Each landing leg of a spraying drone is fixed under the hub by one of these. Datum: where the leg's axis meets the underside of the hub's 3 mm plate.
1. The leg is an 18 x 2 mm laminate tube, cut square, running outward and down at 20 degrees from vertical.
2. The plate has four M4 holes: 11.5 mm inward and 5 mm outward of the datum, each 16.5 mm to either side.
3. The opening in the cover round it reaches 19.5 mm inward and 21.5 mm to either side at the plate; it is free outward.
4. In flight the tank pulls each leg down with 112 N. A landing pushes it up with about 175 N.
5. A leg can be changed with a hex key, without removing the socket.
6. Wet fertiliser is about. 8,000 pieces a year.

Landing and flight load the leg in opposite ways, so I treat them separately. The landing push goes into a flat floor 6 mm below the plate. It is cored to 15 mm, which leaves a ring of 78 mm2 under the tube's end: 175 / 78 = 2.2 MPa.

The pull is held by pinching. The bore is 18.1 mm, grips 24 mm of leg and has a 2 mm slit closed by one M3 bolt. With 1 kN in the bolt and friction of 0.15 on two sides, it holds about 300 N against 112 N. Some of that force goes into closing the slit, so it wants a test.

Glass-filled nylon does not corrode in fertiliser, and a mould forms the slanted bore and the slit with one slide. Pockets in the ear take the bolt's head or nut on either side, so one socket fits all four legs. The 5 mm flange is drilled square to its slanted face.

CAD program (FreeCAD, mm):

```python
"""Leg socket. The origin is the brief's datum; Z runs down the leg, and X inward at right angles to it."""

import math
import FreeCAD as App
import Part
from FreeCAD import Vector

SPLAY = 20
DRAFT, SLIDE_DRAFT = 1, 0.6
LEAD_IN = 0.6
LEG_D = 18
LEG_SOCKET_D, LEG_SOCKET_L, LEG_SEAT, LEG_FLANGE_T = 23, 30, 6, 5  # seat and flange
LEG_BOLT, LEG_EAR, LEG_SLIT = (13.2, 24.5), (4.6, 5.2), 2  # the pinch bolt, inward and down the leg; the ear's radius and half thickness
LEG_PLAY = 0.1  # the socket's bore, before it is pinched
LEG_FLANGE_X, LEG_FLANGE_Y = (-13.4, 17), 21  # inward from the leg's axis, and to each side
LEG_SCREWS = [(x, y) for x in (-11.5, 5) for y in (-16.5, 16.5)]
CLEAR = {2.5: 2.7, 3: 3.4, 4: 4.5, 5: 5.5}  # clearance holes
tan = lambda degrees: math.tan(math.radians(degrees))


def outline(points):
    return Part.makePolygon([*points, points[0]])


def both_sides(half):
    return [*half, *((-x, y) for x, y in reversed(half))]


def drafted(sketch, half, angle=DRAFT):
    """A sketch drawn out to both sides of the parting, with draft."""
    inset = half * tan(angle)
    return Part.makeLoft([sketch(-half, inset), sketch(0, 0), sketch(half, inset)], True, True)


def nut_pocket(flats, depth, at, along):
    def hexagon(centre, apothem):
        r = apothem / math.cos(math.radians(30))
        angles = [math.radians(60 * i) for i in range(6)]
        return outline([centre + Vector(r * math.sin(a), 0, r * math.cos(a)) for a in angles])

    apothem = flats / 2 + 0.05
    return Part.makeLoft([hexagon(at, apothem), hexagon(at + along * depth, apothem + depth * tan(DRAFT))], True, True)


FLANGE_FACE = App.Placement(Vector(0, 0, 0), App.Rotation(Vector(0, 1, 0), SPLAY))
LEG_HOLES = [FLANGE_FACE.multVec(Vector(-x, y, 0)) for x, y in LEG_SCREWS]
flange_point = lambda x, down: (x, down / math.cos(math.radians(SPLAY)) - x * tan(SPLAY))  # x and z, so far under that face
LEG_HOLLOW, LEG_GRIP = 15, 4  # the hollow above the leg's seat; half the pinch bolt's grip


def socket_leg_core(reach=0):
    """The bore with its flat floor and lead-in, and the slit."""
    r, mouth = (LEG_D + LEG_PLAY) / 2, LEG_SOCKET_L + reach + 0.1
    section = [(0, LEG_SEAT), (r, LEG_SEAT), (r, LEG_SOCKET_L - LEAD_IN), (r + LEAD_IN, LEG_SOCKET_L), (r + LEAD_IN, mouth), (0, mouth)]
    bore = Part.Face(outline([Vector(x, 0, z) for x, z in section])).revolve(Vector(0, 0, 0), Vector(0, 0, 1), 360)
    half = [(LEG_SLIT / 2 + (z - LEG_SOCKET_L) * tan(SLIDE_DRAFT), z) for z in (LEG_SEAT + 3, mouth)]
    slit = Part.Face(outline([Vector(0, y, z) for y, z in both_sides(half)]))
    slit = slit.extrude(Vector(LEG_BOLT[0] + LEG_EAR[0] + 2, 0, 0))
    return bore.fuse(slit).removeSplitter()


def socket_hollow():
    return Part.makeCone(LEG_HOLLOW / 2, (LEG_HOLLOW + 0.4) / 2, 2 * LEG_SEAT, Vector(0, 0, LEG_SEAT), Vector(0, 0, -1))


def leg_socket_moulding():
    """A slit clamp on a flange. The pocket in either side of its ear takes the pinch bolt's nut or head."""
    (x, z), (ear_r, ear_y) = LEG_BOLT, LEG_EAR
    under = LEG_FLANGE_T + LEG_SCREWS[-1][1] * tan(SLIDE_DRAFT)  # so that it has its thickness at the screws

    def flange_section(y, inset):
        low, high = LEG_FLANGE_X[0] + inset, LEG_FLANGE_X[1] - inset
        top, bottom = -1 + inset, under - inset
        section = [flange_point(end, down) for end, down in ((low, top), (high, top), (high, bottom), (low, bottom))]
        return outline([Vector(px, y, pz) for px, pz in section])

    def ear_section(y, inset):
        r, back = ear_r - inset, x / 2 + inset
        a, b = Vector(back, y, z - r), Vector(x, y, z - r)
        c, d = Vector(x, y, z + r), Vector(back, y, z + r)
        return Part.Wire([
            Part.LineSegment(a, b).toShape(),
            Part.Arc(b, Vector(x + r, y, z), c).toShape(),
            Part.LineSegment(c, d).toShape(),
            Part.LineSegment(d, a).toShape(),
        ])

    flange = drafted(flange_section, LEG_FLANGE_Y, SLIDE_DRAFT)
    corners = [e for e in flange.Edges if abs(e.CenterOfMass.y) > LEG_FLANGE_Y - 0.1 and e.Length < 2 * LEG_FLANGE_T]
    flange = flange.makeFillet(4, corners)
    barrel = Part.makeCone((LEG_SOCKET_D + 1) / 2, LEG_SOCKET_D / 2, LEG_SOCKET_L + LEG_SEAT, Vector(0, 0, -LEG_SEAT))
    ear = drafted(ear_section, ear_y)
    socket = flange.fuse(barrel).fuse(ear).removeSplitter()

    above = Part.makeBox(100, 100, 50, Vector(-50, -50, -50))
    above.Placement = FLANGE_FACE
    socket = socket.cut(above)

    bolt_hole = Part.makeCylinder(CLEAR[3] / 2, 2 * ear_y, Vector(x, -ear_y, z), Vector(0, 1, 0))
    for tool in (socket_leg_core(), socket_hollow(), bolt_hole):
        socket = socket.cut(tool)
    for way in (1, -1):
        socket = socket.cut(nut_pocket(5.5, 6, Vector(x, way * LEG_GRIP, z), Vector(0, way, 0)))
    return socket


socket = leg_socket_moulding()
down = FLANGE_FACE.Rotation.multVec(Vector(0, 0, 1))
for at in LEG_HOLES:
    socket = socket.cut(Part.makeCylinder(CLEAR[4] / 2, LEG_FLANGE_T + 1, at, down))

result = socket.removeSplitter()
Part.show(result)
```
